Top cover of a round robot vacuum, 24 N laden; 50,000 yearly. Datum: body axis, floor z = 0, nose -y; mm.
- Chassis sockets, floor z 68, at (±60.5, -124), (±110, 58), (±60.5, 132); 2.9 screws from below.
- Bumper: radius 165, top z 73, slides 3 back; its inner ring, top z 22, must not lift.
- Lid: 2.5 thick, flush at z 82, radius 100 about (0, 18). Hinge pins, 2 thick, y -88, z 77.8, x ±30 to ±38; opens 100°. Magnet 6 × 2 at (0, 110), top z 78.
- Bin: x ±79, y -18 to 64, lifts out; behind it a duct 74 wide, top z 70.
- Wheel pivot pins end at (±140.5, -41, 27); retain them.
- Sensor boards 24 × 8.6: radius 149, z 66, at 0, ±36, ±59°.
- Button 18, (0, -120), its board screwed at x ±17, underside z 69. Rocker 13.5 × 8.5, (0, -48). Speaker 28, (-82, -82).
- Dock receivers look out at ±9°. Side gearboxes and cliff sensors reach radius 153 between 39 and 70° on each side, up to z 29.5. The fan's exhaust blows rearward at x 16 to 52, z 29 to 53.

One ABS moulding can carry all of this, with a 3 mm wall and a mould that parts at the brim. Everything inside stands upright, so it draws without slides.

The hinge follows the same rule. Slots from below hold the lid's pins down, and stirrups beside them carry the pins from beneath.

The brim has a radius of 163 and its centre lies 1.5 behind the body's axis, half the bumper's travel. A bumper pushed fully back still stands 0.5 proud at its lower edge.

A skirt inside the bumper reaches down to z 22.7. Its five low feet leave the ring 0.7 of lift; the rest is cut at least 1 higher, so that warp doesn't pinch the ring. Two blades from the roof block the wheel pivot pins. They end at z 23.7 over the ring's inner edge and leave it 1.7 of lift, as the skirt beside them does; at z 23 they would leave only 1.0, and warp could pinch it there. They still cover the pins, whose undersides lie at z 25.

Six bosses enter the chassis sockets, which locate the shell before the screws go in. Walls round the bin reach down to z 45. Pairs of posts let each sensor slide up into place.

The model, in FreeCAD:

```python
"""Top shell."""

import math
import FreeCAD as App
import Part
from FreeCAD import Vector

SIDES = (1, -1)  # left, right
WALL = 2  # usual moulded wall
PLATE = 3  # wall of chassis and top shell
DRAFT = 0.6
PILOT = 2.3
BOSS = 6.4
SMALL_PILOT = 1.75
SMALL_BOSS = 4.6
UP = Vector(0, 0, 1)


def polar(radius, angle, about=(0, 0)):
    return about[0] + radius * math.cos(math.radians(angle)), about[1] + radius * math.sin(math.radians(angle))


def on_rim(radius, bearing):
    """A point at a bearing from the nose, positive toward +x."""
    return polar(radius, bearing - 90)


def heading(a, b):
    return math.degrees(math.atan2(b[1] - a[1], b[0] - a[0]))


def both_sides(*points):
    return [(side * x, y) for x, y in points for side in SIDES]


DEEP_SCREWS = both_sides((60.5, -124), (110, 58), (60.5, 132))
DEEP_TOP = 68
RING_Z = 20
RING_LIFT = 0.7  # room over the ring under the skirt's five low feet; the rest of the skirt leaves at least 1 more, for warp
BAND_Z = RING_Z + WALL
BAND_TOP = 73
TOP_Z, BRIM_Z, BRIM_R, BRIM_SHIFT = 82, BAND_TOP + 1, 163, 1.5
SKIRT_R, SKIRT_Z = (151.5, 153.9), BAND_Z + RING_LIFT
SKIRT_RELIEFS = [(-20, 20), (69, 101), (-101, -69)]  # bearings
SKIRT_GAPS, SKIRT_GAP_Z = [(100, 128), (136, 174)], 60  # bearings on each side; they lighten the tail and let the exhaust out
LID_AT, LID_R, LID_TONGUE, LID_OPEN = (0, 18), 100, 30, 100
LID_LIP, FINGER_DISH, FINGER_Z = (12, 130), (-15, 15, 124.5, 148), 68.5  # half width and end of the lip; the dish under it
LID_T, LID_ROOT, LID_TAIL = 2.5, (3.7, 20), 12  # thickness; thickness and length of its root behind the hinge; its tail ahead of it
HINGE, HINGE_R = (-88, 77.8), 2.8
DECK_Z = TOP_Z - LID_T - 0.3
MAGNET_AT, MAGNET_Z, MAGNET = (0, 110), 78, (6, 2)
BUTTON_AT = (0, -120)
BUTTON_D = 18
ROCKER_AT, ROCKER_Z, ROCKER_CUT = (0, -48), 75.3, (13.5, 8.5)
SPEAKER_AT, SPEAKER_D, SPEAKER_Z = (-82, -82), 28, 78
EYES, EYE_R, EYE_Z = (0, 36, -36, 59, -59), 149, 66  # obstacle sensors
DOCK_EYES = (9, -9)
TOP_RIBS = [(12, 102, 75), (26, 105, 75), (122, 104, 72), (138, 108, 72), (166, 112, 72)]  # bearing, inner end, lower edge
BOARD_T, SENSOR_BOARD = 1.6, (24, 8.6, 1)
HOOD_FLANGE = 1.2
BUTTON_BOARD_Z = 69
BUTTON_SCREW_X = 17
PIVOT = (-41, 27)
PIVOT_X = (100.5, 140.5)
ROLLER_AT = (-47, 19)
BIN_Z = (17.5, 72)
PORT = (70, 13)
BIN_BAY, BIN_BAY_Z = (-80.2, 80.2, -24.5, 68), 45


def rect(x0, x1, y0, y1, r=0, grow=0):
    """The sides and corner radius of a rectangle."""
    return x0 - grow, x1 + grow, y0 - grow, y1 + grow, r


def centred(at, width, height, r=0):
    return rect(at[0] - width / 2, at[0] + width / 2, at[1] - height / 2, at[1] + height / 2, r)


def outline(*points):
    """A face through the points; a point given as [x, y, z] lies on an arc between its neighbours."""
    edges = []
    for k, point in enumerate(points):
        before, after = points[k - 1], points[(k + 1) % len(points)]
        if isinstance(point, list):
            edges.append(Part.Arc(Vector(*before), Vector(*point), Vector(*after)).toShape())
        elif not isinstance(after, list):
            edges.append(Part.makeLine(Vector(*point), Vector(*after)))
    return Part.Face(Part.Wire(edges))


def facing(solid, radius, bearing):
    """The solid, placed on the rim: its x along it, its -y outward."""
    return solid.rotated(Vector(), UP, bearing).translated(Vector(*on_rim(radius, bearing), 0))


def tapered(x0, x1, y0, y1, z0, z1, dx, dy):
    """A block from z0 to z1, whose sides draw in by dx and dy on the way."""
    a, b = (x1 - x0) / 2, (y1 - y0) / 2
    block = Part.makeWedge(-a, 0, -b, dy - b, dx - a, a, abs(z1 - z0), b, b - dy, a - dx)
    block = block.rotated(Vector(), Vector(1, 0, 0), 90 if z1 > z0 else -90)
    return block.translated(Vector((x0 + x1) / 2, (y0 + y1) / 2, z0))


def drafted(sides, z0, z1, draft=DRAFT):
    """The rectangle, lying at z0, drawn to z1; it narrows on the way."""
    x0, x1, y0, y1, r = sides
    low, height = min(z0, z1), abs(z1 - z0)
    if not draft:
        block = Part.makeBox(x1 - x0, y1 - y0, height, Vector(x0, y0, low))
        if r:
            block = block.makeFillet(r, [e for e in block.Edges if e.BoundBox.ZLength > height / 2])
        return block
    inset = height * math.tan(math.radians(draft))
    if not r:
        return tapered(x0, x1, y0, y1, z0, z1, inset, inset)
    radii = (r, r - inset) if z1 > z0 else (r - inset, r)
    parts = [tapered(x0, x1, y0 + r, y1 - r, z0, z1, inset, 0)]
    for x, y, turn in ((x1 - r, y1 - r, 0), (x0 + r, y1 - r, 90), (x0 + r, y0 + r, 180), (x1 - r, y0 + r, 270)):
        corner = Part.makeCone(radii[0], radii[1], height, Vector(x, y, low), UP, 90)
        parts.append(corner.rotated(Vector(x, y, 0), UP, turn))
    return joined(tapered(x0 + r, x1 - r, y0, y1, z0, z1, 0, inset), parts)


def cone(at, d, z0, z1, draft=DRAFT):
    way = Vector(0, 0, z1 - z0)
    if not draft:
        return Part.makeCylinder(d / 2, abs(z1 - z0), Vector(*at, z0), way)
    return Part.makeCone(d / 2, d / 2 - abs(z1 - z0) * math.tan(math.radians(draft)), abs(z1 - z0), Vector(*at, z0), way)


def turned(*profile, at=(0, 0)):
    """An outline of (radius, z), revolved about an upright axis."""
    face = outline(*[type(p)((p[0], 0, p[1])) for p in profile])
    return face.revolve(Vector(), UP, 360).translated(Vector(*at, 0))


def sector(r0, r1, start, end, z0, z1, draft=DRAFT):
    """Part of a ring between two bearings, lying at z0, drawn to z1; it narrows on the way."""
    inset = abs(z1 - z0) * math.tan(math.radians(draft))
    solid = turned((r0, z0), (r1, z0), (r1 - inset, z1), (r0 + inset, z1))
    tilt = math.copysign(draft, z1 - z0)
    size = 400
    for bearing, side in ((start, 1), (end, -1)):
        half = Part.makeBox(size, 2 * size, 2 * size, Vector(0 if side > 0 else -size, -size, -size))
        half = half.rotated(Vector(), Vector(0, 1, 0), side * tilt).translated(Vector(0, 0, z0))
        solid = solid.common(half.rotated(Vector(), UP, bearing))
    return solid


def along_x(profile, x0, x1):
    """An outline of (y, z), drawn from x0 to x1."""
    return outline(*[type(p)((x0, p[0], p[1])) for p in profile]).extrude(Vector(x1 - x0, 0, 0))


def joined(shape, solids):
    return shape.multiFuse(solids).removeSplitter()


def cones(points, d, z0, z1, draft=DRAFT):
    return [cone(at, d, z0, z1, draft) for at in points]


def pilots(points, d, z0, z1):
    """Cored holes for thread-forming screws, with a lead-in."""
    return cones(points, d, z0, z1) + cones(points, d + 0.6, z0, z0 + math.copysign(0.4, z1 - z0), 45)


def paired(*solids):
    return [*solids, *[Part.Compound([solid]).mirror(Vector(), Vector(1, 0, 0)).Solids[0] for solid in solids]]


def lid(grow, nose, z0, z1):
    """The lid's outline, drawn from z0 to z1."""
    return joined(cone(LID_AT, 2 * (LID_R + grow), z0, z1, 0), [
        drafted(rect(-LID_TONGUE - grow, LID_TONGUE + grow, nose, 0), z0, z1, 0),
        drafted(rect(-LID_LIP[0], LID_LIP[0], 100, LID_LIP[1], 5 + grow, grow), z0, z1, 0)])


TAIL_SWEEP = math.hypot(LID_TAIL, TOP_Z - HINGE[1]) + 0.4


def tail_well(grow=0):
    """The trough under the lid's root, and the well in which its tail swings until it meets the rear wall."""
    y, z = HINGE
    rise = TOP_Z - LID_ROOT[0] - z
    stop_y, stop_z = polar(math.hypot(LID_TAIL, rise), heading((0, 0), (-LID_TAIL, rise)) + LID_OPEN, HINGE)
    floor, half = z - HINGE_R - 0.3, LID_TONGUE + 0.3
    rear = stop_y + (floor - stop_z) * math.tan(math.radians(DRAFT))
    return [drafted(rect(-half, half, y - TAIL_SWEEP, y + LID_ROOT[1] + 0.5, grow=grow), DECK_Z, floor - grow, 0),
            drafted(rect(-half, half, y - TAIL_SWEEP, rear, grow=grow), floor, z - TAIL_SWEEP - grow)]


def dome(inset):
    r, top = BRIM_R - inset, TOP_Z - inset
    return turned((0, BRIM_Z - bool(inset)), (r + 0.02 * bool(inset), BRIM_Z - bool(inset)), (r, BRIM_Z + 1.6), [r - 3 + 0.3 * inset, top - 2 + 0.3 * inset], (BRIM_R - 8, top), (0, top), at=(0, BRIM_SHIFT))


def bin_bay(grow=0):
    return drafted(rect(*BIN_BAY, 9 + grow, grow), DECK_Z, BIN_BAY_Z)


def top_pockets():
    """All that is sunk into the top shell from above."""
    z = TOP_Z + 0.5
    return [lid(0.7, HINGE[0] - TAIL_SWEEP, z, DECK_Z), bin_bay(), *tail_well(),
            drafted(rect(*FINGER_DISH, 7), z, FINGER_Z, 3), cone(MAGNET_AT, MAGNET[0] + 5, DECK_Z + 0.1, MAGNET_Z - 0.2, 10), cone(MAGNET_AT, MAGNET[0] + 0.1, MAGNET_Z, MAGNET_Z - MAGNET[1], 0),
            drafted(centred(ROCKER_AT, 22, 17, 2), DECK_Z + 0.1, ROCKER_Z, 5), drafted(centred(ROCKER_AT, *ROCKER_CUT), ROCKER_Z + 0.1, ROCKER_Z - 2, 0),
            cone(BUTTON_AT, BUTTON_D + 0.4, z, TOP_Z - PLATE - 0.1, 0),
            *[cone(polar(r, 360 * k / n, SPEAKER_AT), 2.6, z, TOP_Z - PLATE - 0.1, 0) for r, n in ((0, 1), (4.6, 6), (9.2, 12)) for k in range(n)],
            *paired(along_x([(HINGE[0] - 1.15, z), (HINGE[0] - 1.08, HINGE[1]), [HINGE[0], HINGE[1] - 1.08], (HINGE[0] + 1.08, HINGE[1]), (HINGE[0] + 1.15, z)], LID_TONGUE + 3.5, LID_TONGUE + 6.3))]


def hinge_bearings():
    """Slots from below, under whose roofs the hinge pins bear up."""
    return paired(drafted(rect(LID_TONGUE, LID_TONGUE + 3.5, HINGE[0] - 1.1, HINGE[0] + 1.1), HINGE[1] - TAIL_SWEEP - WALL - 0.1, HINGE[1] + 1.08, 0))


def duct_notch():
    return drafted(rect(-PORT[0] / 2 - 5.5, PORT[0] / 2 + 5.5, BIN_BAY[3] - 1.5, BIN_BAY[3] + 5), BIN_BAY_Z - 1, BIN_Z[1])


under = TOP_Z - PLATE
deck_under = DECK_Z - PLATE
lean = (under - SKIRT_Z) * math.tan(math.radians(0.55))
button_posts = both_sides((BUTTON_SCREW_X, BUTTON_AT[1]))
width, height, thick = SENSOR_BOARD

shell = dome(0).cut(dome(PLATE))
shell = joined(shell, [turned((SKIRT_R[0], under + 0.3), (SKIRT_R[0] + lean, SKIRT_Z), (SKIRT_R[1] - lean, SKIRT_Z), (SKIRT_R[1], under + 0.3))])
posts = paired(drafted(rect(width / 2 - 2, width / 2 + 1.8, -4.2, 2), under + 0.3, EYE_Z - height / 2))  # a sensor board and its hood slide up between each pair
shell = joined(shell, [facing(post, EYE_R, bearing) for bearing in EYES for post in posts])
shell = shell.cut([facing(drafted(rect(-width / 2 + 1.2, width / 2 - 1.2, -9, 4), SKIRT_Z - 1, EYE_Z + height / 2), EYE_R, bearing) for bearing in EYES])
shell = shell.cut([facing(drafted(rect(-width / 2 - 0.15, width / 2 + 0.15, -thick - HOOD_FLANGE - 0.15, 0.15), EYE_Z - height / 2 - 0.1, EYE_Z + height / 2), EYE_R, bearing) for bearing in EYES])
shell = shell.cut([facing(drafted(rect(-4, 4, -9, 0), SKIRT_Z - 1, EYE_Z + 3), EYE_R, bearing) for bearing in DOCK_EYES])
shell = shell.cut(paired(sector(EYE_R - 3, SKIRT_R[1] + 3, 39, 70, SKIRT_Z - 1, 38, 3)))  # clears side gearbox and cliff sensor
shell = shell.cut(paired(*[sector(SKIRT_R[0] - 3, SKIRT_R[1] + 3, *gap, SKIRT_Z - 1, SKIRT_GAP_Z, 1) for gap in SKIRT_GAPS]))
shell = shell.cut([sector(SKIRT_R[0] - 3, SKIRT_R[1] + 3, *relief, SKIRT_Z - 1, SKIRT_Z + 1, 1) for relief in SKIRT_RELIEFS])
shell = joined(shell, [lid(0.7 + PLATE, HINGE[0] - TAIL_SWEEP - PLATE, under + 0.3, deck_under)])
shell = joined(shell, [bin_bay(WALL), *tail_well(WALL)])
shell = joined(shell, paired(sector(8.75, 10.55, 41, 73, BIN_BAY_Z + 0.1, ROLLER_AT[1] + 3.5).translated(Vector(BIN_BAY[1] - 9, BIN_BAY[2] + 9, 0))))  # closes the bay's front corners
shell = joined(shell, paired(drafted(rect(PIVOT_X[1] - 0.3, 147, PIVOT[0] - 1.5, PIVOT[0] + 1.5), under + 0.3, SKIRT_Z + 1)))  # keeps the pivot pin in and backs its outer ear; ends level with the skirt's relief, clear of the ring
shell = joined(shell, paired(*[drafted(rect(-0.9, 0.9, -SKIRT_R[0] - 1, -start), under + 0.3, foot).rotated(Vector(), UP, bearing) for bearing, start, foot in TOP_RIBS]))
shell = joined(shell, [drafted(rect(*FINGER_DISH, 7 + 1.8, 1.8), under + 0.3, FINGER_Z - WALL, 3)])
shell = joined(shell, [cone(MAGNET_AT, MAGNET[0] + 8, MAGNET_Z - 1, MAGNET_Z - MAGNET[1] - 1.5, 30)])
shell = joined(shell, [drafted(centred(ROCKER_AT, 26, 21, 4), deck_under + 0.1, ROCKER_Z - 1.8, 5)])
shell = joined(shell, [cone(SPEAKER_AT, SPEAKER_D + 3, under + 0.1, SPEAKER_Z - 1.5)])
shell = shell.cut(cone(SPEAKER_AT, SPEAKER_D + 0.3, SPEAKER_Z - 1.5, SPEAKER_Z, 0))
shell = shell.cut(cone(SPEAKER_AT, SPEAKER_D - 4, SPEAKER_Z, under, 0))
shell = shell.cut(hinge_bearings())
shell = joined(shell, paired(drafted(rect(LID_TONGUE + 3.5, LID_TONGUE + 6.3, HINGE[0] - 2.6, HINGE[0] + 2.6), under + 0.1, HINGE[1] - 2.6, 0)))  # stirrups, on which the hinge pins bear down
shell = joined(shell, cones(DEEP_SCREWS, BOSS + 0.2, under + 0.1, DEEP_TOP))
shell = shell.cut(pilots(DEEP_SCREWS, PILOT, DEEP_TOP, under - 0.5))
shell = joined(shell, cones(button_posts, SMALL_BOSS + 0.2, under + 0.1, BUTTON_BOARD_Z + BOARD_T))
shell = shell.cut(pilots(button_posts, SMALL_PILOT, BUTTON_BOARD_Z + BOARD_T, under - 0.5))
for sunk in top_pockets():
    shell = shell.cut(sunk)
shell = shell.cut(duct_notch())

result = shell.removeSplitter()
Part.show(result)
```
